When a prosthetic finger closes, a nut in the palm pulls on the finger's root. Design the link between them; 480 are needed a year.

Datum: the nut's pin, with Y toward the finger and Z to the palm side.

- Nut: 2 x 8 mm pin across the middle of a lug 3 mm wide and 4.4 mm long that rises 2.2 mm above the pin.
- The nut's guide lies 2.5 mm below the pin.
- Finger: 3 x 14 mm plastic pin at Y 22, fixed in a root 10.6 mm wide that begins at Y 9.7. Recesses in its flanks allow 14.5 mm overall. The gripping face between them must stay free.
- Pull: up to 560 N. An overload shears the plastic pin near 780 N, and the link must outlast it.
- A knocked finger must be able to fold 20° while the nut stands still. That needs 3 mm of free movement at the nut's pin.
- Rubbing contact, dirt and some damp.

The gripping face has to stay free, so the pull goes round the root in two arms. They are 1.5 mm thick with an 11 mm gap, 14 mm overall, and lie inside the flank recesses. At the nut the link narrows to an 8 mm fork with a 3.3 mm gap for the lug.

A 2.8 mm bridge joins fork and arms and is the most strained place: 280 N a side × 3.4 mm on 4.7 mm³ gives about 200 MPa. At the eyes, 7.1 mm² carry 79 MPa. Just before the plastic pin shears, at 780 N, these rise to about 280 and 110 MPa. 7075-T6 yields near 500 MPa and bears both; it is milled from both flanks, with the two gaps cut from the ends, and hard anodised against rubbing.

The free movement is a slot at the nut's pin, 2.06 mm wide, with 3 mm of travel. In a grip the pin pulls at its rear end. The fork has only 0.1 mm above the guide, so the slot slopes 14° and lifts the fork as it slides back.

CAD program (build123d, mm):

```python
"""Drive link. A yoke, forked at the nut, which is its origin. Its arms lie flush in the flanks of the finger's root."""

import math
from build123d import *

RUN = 0.03
LINK_PIN_D = 2
LEAD_IN = 0.3
BULL_R = 1.5
LUG_W = 3
CRANK = (8, 7)
NUT_OPEN = -14
SHEAR_D = 3
GIVE_L, GIVE_W, GIVE_ANGLE = 3, LINK_PIN_D + 0.06, -14  # slot in the drive link that lets a knocked finger fold 20 degrees
FORK_W = 8
FORK_EYE = 2.4
FORK_GAP = LUG_W + 0.3
YOKE_W = 14
YOKE_GAP = 11
YOKE_BRIDGE = (5.6, 8.4)
YOKE_DEPTH = 3.6
YOKE_EYE = 2.7
ADD, CUT, COMMON = Mode.ADD, Mode.SUBTRACT, Mode.INTERSECT
SIDE = Plane.YZ
GIVE = Vector(GIVE_L, 0).rotate(Axis.Z, GIVE_ANGLE)
DRIVE_L = CRANK[0] - NUT_OPEN


def outline(*corners):
    """A face through corners (x, y) or (x, y, radius)."""
    face = Face(Wire.make_polygon([c[:2] for c in corners]))
    for x, y, radius in (c for c in corners if len(c) == 3):
        face = face.fillet_2d(radius, [face.vertices().sort_by_distance((x, y, 0))[0]])
    return face if face.normal_at().Z > 0 else -face


def mirrored(*half):
    return outline(*half, *((-c[0], *c[1:]) for c in half[::-1]))


def lever(a, ra, b, rb):
    """Two circles and the tangents between them."""
    a, b = Vector(a), Vector(b)
    way = (b - a).normalized()
    left, right = (way.rotate(Axis.Z, side * math.degrees(math.acos((ra - rb) / (b - a).length))) for side in (1, -1))
    return Face(Wire([Edge.make_line(a + right * ra, b + right * rb), Edge.make_three_point_arc(b + right * rb, b + way * rb, b + left * rb),
                      Edge.make_line(b + left * rb, a + left * ra), Edge.make_three_point_arc(a + left * ra, a - way * ra, a + right * ra)]))


def across(profile, width, mode=ADD, x=0):
    """Extrudes a side profile (y, z) to a width about x."""
    extrude(SIDE.offset(x - width / 2) * profile, width, dir=(1, 0, 0), mode=mode)


def rod(d, at, way, length):
    return Solid.make_cylinder(d / 2, length, Plane(at, z_dir=way))


def hole(d, at, way, depth, lead=0.0):
    """A round hole from a point, with a lead-in or countersink of 45 degrees."""
    add(rod(d, at, way, depth), mode=CUT)
    if lead:
        add(Solid.make_cone(d / 2 + lead, d / 2, lead, Plane(at, z_dir=way)), mode=CUT)


def cross_hole(d, at, face=None):
    """A pin's hole along X through (y, z), with its lead-in on the face at x."""
    hole(d, (20, *at), (-1, 0, 0), 40)
    if face:
        hole(d, (face, *at), (-1, 0, 0), 1, LEAD_IN)


def block(x, y, z):
    """A box between two values on each axis."""
    return Solid.make_box(x[1] - x[0], y[1] - y[0], z[1] - z[0], Plane((x[0], y[0], z[0])))


def span(width):
    return (-width / 2, width / 2)


def give_slot():
    """The drive pulls at the slot's rear end. The slot slopes, so that the fork lifts off the nut's guide as it slides back."""
    return lever((0, 0), GIVE_W / 2, GIVE, GIVE_W / 2)


def drive_link_blank():
    """The link before the gap between its arms."""
    throat = YOKE_BRIDGE[0]
    with BuildPart() as link:
        with BuildSketch(SIDE) as profile:
            Rectangle(DRIVE_L, YOKE_DEPTH, align=(Align.MIN, Align.CENTER))
            add(lever((0, 0), FORK_EYE, (GIVE_L, 0), FORK_EYE))
            with Locations((DRIVE_L, 0)):
                Circle(YOKE_EYE)
            fillet([v for v in profile.vertices() if math.isclose(abs(v.Y), YOKE_DEPTH / 2, abs_tol=0.01)], 5)
        extrude(amount=YOKE_W / 2, both=True)
        extrude(mirrored((FORK_W / 2, -3), (FORK_W / 2, throat, BULL_R), (YOKE_W, throat), (YOKE_W, DRIVE_L + 4)), 5, both=True, mode=COMMON)
        add(block(span(FORK_GAP), (-4, throat), span(10)), mode=CUT)
        across(give_slot(), YOKE_W, CUT)
        cross_hole(SHEAR_D + RUN, (DRIVE_L, 0), YOKE_W / 2)
    return link.part


with BuildPart() as link:
    add(drive_link_blank())
    extrude(mirrored((YOKE_GAP / 2, YOKE_BRIDGE[1], BULL_R), (YOKE_GAP / 2, DRIVE_L + 10)), 5, both=True, mode=CUT)

result = link.part
```
